The face of a butler figure covers moving eyes and a moving jaw. Datum: neck axis, height 0 at the top of the neck's 60 mm spigot. The spigot is 22 high and stands on a shoulder 84 mm across, where the head ends.

- Mount: two metal wings, heights 0 to 10, reach x ±44.5. Their front faces are 7 ahead of the axis; screws at x ±40.5, height 5.
- Eyes: 26 mm balls at x ±28, 72 ahead, height 89, turning ±20°.
- Eye works: a plate 67 wide reaches 76 ahead at heights 60 to 65. A bar above it reaches x ±36, 61 ahead.
- Jaw: 50 wide, with its 60 mm axle 30 ahead at height 30. The upper lip's middle is at height 35.
- Hat: flat underside through a point 27 ahead, height 113, tipped 21° back and 13° to its left. Two 6 mm pegs stand 10 out of it; measured in the underside, they are 24 to each side and 52 ahead of that point.
- Rear half of the head: flat joint through the neck axis. Two 3.5 mm wood screws come through it at x ±45, height 28, and reach 16 into the face.
- Hair: a carved lock is glued to each temple, on a flat at x ±61.
- Friendly human features, painted. 12 a year.

I carve the face in pine on the router: hollow first from the flat joint, then features. One side is all inside work and the other all show.

The hollow is stepped. Low down it is 68 mm wide, so the head's walls keep the 60 mm jaw axle from working out. Higher up it is 94 mm wide and 62 mm deep, for the sliding bar. A smaller pocket, 72 mm wide and 77 mm deep, clears the eye plate by 1 mm in front. The temples are flat at x ±61, which leaves 14 mm walls.

A 7 mm recess seats on the wings and squares the face to the eyes. Each eye has a spherical socket with 0.8 mm clearance, and a 23 × 15 mm opening that hides its edge. The jaw's opening is 52 mm wide, for 1 mm slits. The top is faced to the hat's slope, with two peg holes.

The model, in CadQuery:

```python
"""Head front. z is the height over the ground: the brief's height 0 is z = 1176. The face looks toward -y, and its left is +x."""

from math import copysign, cos, dist, hypot, pi, sin, sqrt
import cadquery as cq

FRONT = (0, -1, 0)
SIDES = (1, -1)
PEG_D, PEG_L = 6, 24
CHIN_Z = 1154
NECK_TOP = 1176
NECK_SPIGOT = 60
HEAD = [(CHIN_Z, 42.5, 76, 42.5, 2), (1159, 44.2, 85, 43, 2), (1168, 47.5, 92, 43.5, 2.05), (1182, 53, 92, 46, 2.3), (1200, 59, 93, 51, 2.7), (1220, 63, 93, 55, 3.2),
        (1240, 64, 90, 56, 3.5), (1262, 64, 88, 54, 3.2), (1290, 65, 91, 50, 2.9), (1326, 63, 88, 42, 2.6)]
TEMPLE_X = 61
EYE_X = 28
EYE_Y = -72
EYE_Z = 1265
EYE_D = 26
EYE_OPENING = (23, 15)
JAW_W = 50
JAW_SLIT = 1
MOUTH_Z = 1211
SMILE = 6
FACE_SWELLS = [((0, 1238), 17, 16, 13), ((0, 1252), 14, 30, 9), ((12, 1234), 10, 10, 6.5), ((39, 1235), 24, 22, 8), ((27, 1271), 23, 17, -4.5), ((EYE_X, EYE_Z), 18, 14, 4.5),
               ((8, 1167), 18, 13, 2.5), ((0, 1179), 24, 7, -2), ((0, 1163), 5, 11, -2)]
FACE_LINES = [([(7, 1284), (24, 1293), (40, 1290), (54, 1278)], 5, 2.6), ([(12, 1265), (28, 1276), (44, 1264)], 3.6, 1.8), ([(12, 1262), (28, 1255), (44, 1261)], 3.4, 1.6),
              ([(14, 1255), (29, 1250), (46, 1256)], 3.2, -1), ([(42, 1263), (49, 1265), (57, 1269)], 2.8, -1.2), ([(42, 1259), (49, 1258), (57, 1256)], 2.8, -1.2),
              ([(17, 1240), (28, 1225), (35, 1204)], 6, -2.2)]
LIPS = [([(-30, 1219), (0, 1214), (30, 1219)], 6, 3.5), ([(-30, 1203), (-15, 1193), (0, 1190), (15, 1193), (30, 1203)], 9, 6)]
HAT_AT, HAT_TIP, HAT_COCK = (0, -27, 1289), 21, 13
BLOCK_T = 10
WING_X, WING_Y, FACE_SCREW_X = 44.5, -7, 40.5  # the head block's wings, to which the face is screwed


def rank(values, at):
    """How many of the rising values do not exceed that one."""
    return sum(value <= at for value in values)


def running(steps):
    """The distance run at the start and after each step."""
    run = [0]
    for step in steps:
        run.append(run[-1] + step)
    return run


def fair(rows, at):
    """The row at that first value, on curves that pass through all rows and never overshoot them."""
    k = min(max(rank([row[0] for row in rows], at) - 1, 0), len(rows) - 2)

    def rate(i):
        i = min(max(i, 0), len(rows) - 2)
        return [(v - u) / (rows[i + 1][0] - rows[i][0]) for u, v in zip(rows[i], rows[i + 1])]

    slopes = [[2 * p * q / (p + q) if p * q > 0 else 0 for p, q in zip(rate(i - 1), rate(i))] for i in (k, k + 1)]
    h = rows[k + 1][0] - rows[k][0]
    t = (at - rows[k][0]) / h
    return [(1 + 2 * t) * (1 - t) ** 2 * a + t * (1 - t) ** 2 * h * p + t * t * (3 - 2 * t) * b + t * t * (t - 1) * h * q for a, b, p, q in zip(rows[k], rows[k + 1], *slopes)]


def stations(rows, step):
    """Faired rows at even steps along the outline."""
    start, end = rows[0][0], rows[-1][0]
    fine = [fair(rows, start + (end - start) * k / 400) for k in range(401)]
    run = running(hypot(b[0] - a[0], max(abs(v - u) for u, v in zip(a[1:], b[1:]))) for a, b in zip(fine, fine[1:]))
    count, places = round(run[-1] / step), [(s, row[0]) for s, row in zip(run, fine)]
    return [fair(rows, fair(places, run[-1] * k / count)[1]) for k in range(count + 1)]


def arch(a, b, height, fullness):
    """A section from the edge a over the crest to the edge b. Fullness 2 is an ellipse, 4 nearly square."""
    points = []
    for k in range(161):
        across = copysign(abs(cos(pi * k / 160)) ** (2 / fullness), k - 80)
        s = 0.5 + across * 0.5
        points.append((a[0] + (b[0] - a[0]) * s, a[1] + (b[1] - a[1]) * s, height * sin(pi * (k % 160) / 160) ** (2 / fullness)))
    return points


def bell(t):
    return cos(pi * t / 2) ** 2 if abs(t) < 1 else 0


def swell(centre, half_width, half_height, rise):
    """An oval boss or hollow."""
    return lambda u, v: rise * bell(hypot((u - centre[0]) / half_width, (v - centre[1]) / half_height))


def stroke(through, half_width, rise):
    """A ridge or a gouge cut along a curve, running out at both ends."""
    curve = cq.Edge.makeSpline([cq.Vector(*p) for p in through])
    line = [curve.positionAt(k / 16).toTuple()[:2] for k in range(17)]
    (u0, u1), (v0, v1) = [(min(c) - half_width, max(c) + half_width) for c in zip(*line)]

    def height(u, v):
        if not (u0 < u < u1 and v0 < v < v1):
            return 0
        feet = []
        for k, (a, b) in enumerate(zip(line, line[1:])):
            t = min(max(((u - a[0]) * (b[0] - a[0]) + (v - a[1]) * (b[1] - a[1])) / dist(a, b) ** 2, 0), 1)
            feet.append((hypot(u - a[0] - t * (b[0] - a[0]), v - a[1] - t * (b[1] - a[1])), (k + t) / 8 - 1))
        away, along = min(feet)
        return rise * bell(away / half_width) * bell(along ** 3)

    return height


def strokes(lines):
    return [stroke(*line) for line in lines]


def paired(cuts):
    """The same cuts on both sides of the middle."""
    return [*cuts, *(lambda u, v, cut=cut: cut(-u, v) for cut in cuts)]


def carving(sections, spots, relief):
    """A loft through sections that stand on the XZ plane. The relief raises its top."""
    wires = []
    for fine in sections:
        run = running(dist(a, b) for a, b in zip(fine, fine[1:]))
        top, points = max(p[2] for p in fine), []
        for k in range(spots + 1):
            i = min(rank(run, run[-1] * k / spots), len(run) - 1)
            t = (run[-1] * k / spots - run[i - 1]) / (run[i] - run[i - 1])
            u, v, h = (a + (b - a) * t for a, b in zip(fine[i - 1], fine[i]))
            rise, h = sum(cut(u, v) for cut in relief), h * (0 < k < spots)
            h += rise * (1 - bell(2 * h / top))
            points.append(cq.Vector(u, -h, v))
        spline = cq.Edge.makeSpline(points, parameters=list(range(spots + 1)))
        wires.append(cq.Wire.assembleEdges([spline, cq.Edge.makeLine(points[-1], points[0])]))
    return cq.Solid.makeLoft(wires)


def bore(plane, d, depth):
    """A drilled hole with a pointed end, along the plane's normal."""
    r = d / 2
    bit = (
        cq.Workplane("XZ")
        .polyline([(0, 0), (r, 0), (r, depth), (0, depth + 0.6 * r)])
        .close()
        .revolve(360, (0, 0, 0), (0, 1, 0))
    )
    return cq.Workplane(obj=bit.val().moved(plane.location))


def pocket(half, v0, v1, depth, radius):
    """A pocket with round corners, routed into the face from behind."""
    return (
        cq.Workplane("XZ", origin=(0, 0, (v0 + v1) / 2))
        .rect(2 * half, v1 - v0)
        .extrude(depth)
        .edges("|Y")
        .fillet(radius)
    )


def beyond(plane):
    """All that lies on the side to which the plane faces."""
    return cq.Workplane(plane).rect(1600, 1600).extrude(800)


HAT = cq.Location(HAT_AT) * cq.Location((0, 0, 0), (1, 0, 0), -HAT_TIP) * cq.Location((0, 0, 0), (0, 1, 0), HAT_COCK)


def face_form():
    middle = [swell(*s) for s in FACE_SWELLS if s[0][0] == 0] + strokes(LIPS)
    sides = paired([swell(*s) for s in FACE_SWELLS if s[0][0]] + strokes(FACE_LINES))
    return carving([arch((-half, z), (half, z), depth, fullness) for z, half, depth, _, fullness in stations(HEAD, 1.9)], 110, middle + sides)


HEAD_ROOM = [(34, NECK_TOP, 66), (47, 1222, 62)]  # half width, floor, depth
EYE_ROOM = (36, 1232, 1282, 77)  # half width, from, to, depth
WING_RECESS = (WING_X + 1.5, NECK_TOP - 1, NECK_TOP + BLOCK_T + 1)  # half width, from, to; its floor squares the face to the works
HEAD_SCREWS = [(s * 45, 1204) for s in SIDES]
HAT_PEGS = [(s * 24, -52) for s in SIDES]


def smile(z, half_width, radius):
    """All that lies under a lip's edge."""
    return (
        cq.Workplane("XZ", origin=(0, 120, 0))
        .moveTo(-half_width, z + SMILE)
        .threePointArc((0, z), (half_width, z + SMILE))
        .lineTo(half_width, CHIN_Z - 20)
        .lineTo(-half_width, CHIN_Z - 20)
        .close()
        .extrude(240)
        .edges("|Y")
        .edges(">Z")
        .fillet(radius)
    )


def eye_socket(x):
    r = EYE_D / 2 + 0.8
    return (
        cq.Workplane("XY", origin=(x, EYE_Y, EYE_Z))
        .moveTo(0, -r)
        .threePointArc((r / sqrt(2), -r / sqrt(2)), (r, 0))
        .lineTo(r, 20)
        .lineTo(0, 20)
        .close()
        .revolve(360, (0, 0, 0), (0, 1, 0))
    )


face = cq.Workplane(obj=face_form())

# the hat's seat, the temples, the hollow and the neck's socket
face = face.cut(beyond(cq.Plane(HAT)))
for s in SIDES:
    face = face.cut(beyond(cq.Plane((s * TEMPLE_X, 0, EYE_Z), (0, 1, 0), (s, 0, 0))))
for half, floor, depth in HEAD_ROOM:
    face = face.cut(pocket(half, floor, 1400, depth, 7.5))
face = face.cut(cq.Workplane("XY", origin=(0, 0, CHIN_Z - 5)).circle(NECK_SPIGOT / 2 + 0.1).extrude(NECK_TOP - CHIN_Z + 15))

face = face.cut(pocket(*EYE_ROOM, 7.5))
face = face.cut(pocket(*WING_RECESS, -WING_Y, 3.2))
face = face.cut(smile(MOUTH_Z, JAW_W / 2 + JAW_SLIT, 5))

for s in SIDES:
    face = face.cut(eye_socket(s * EYE_X))
face = face.cut(
    cq.Workplane("XZ", origin=(0, EYE_Y, 0))
    .pushPoints([(s * EYE_X, EYE_Z) for s in SIDES])
    .ellipse(EYE_OPENING[0] / 2, EYE_OPENING[1] / 2)
    .extrude(30)
)

for x, z in HEAD_SCREWS:
    face = face.cut(bore(cq.Plane((x, 0, z), (1, 0, 0), FRONT), 2.3, 18))
for s in SIDES:
    face = face.cut(bore(cq.Plane((s * FACE_SCREW_X, WING_Y, NECK_TOP + BLOCK_T / 2), (1, 0, 0), FRONT), 2, 15))
for x, y in HAT_PEGS:
    down = HAT * cq.Location((x, y, 0)) * cq.Location((0, 0, 0), (1, 0, 0), 180)
    face = face.cut(bore(cq.Plane(down), PEG_D, PEG_L / 2 - 1))

result = face
```
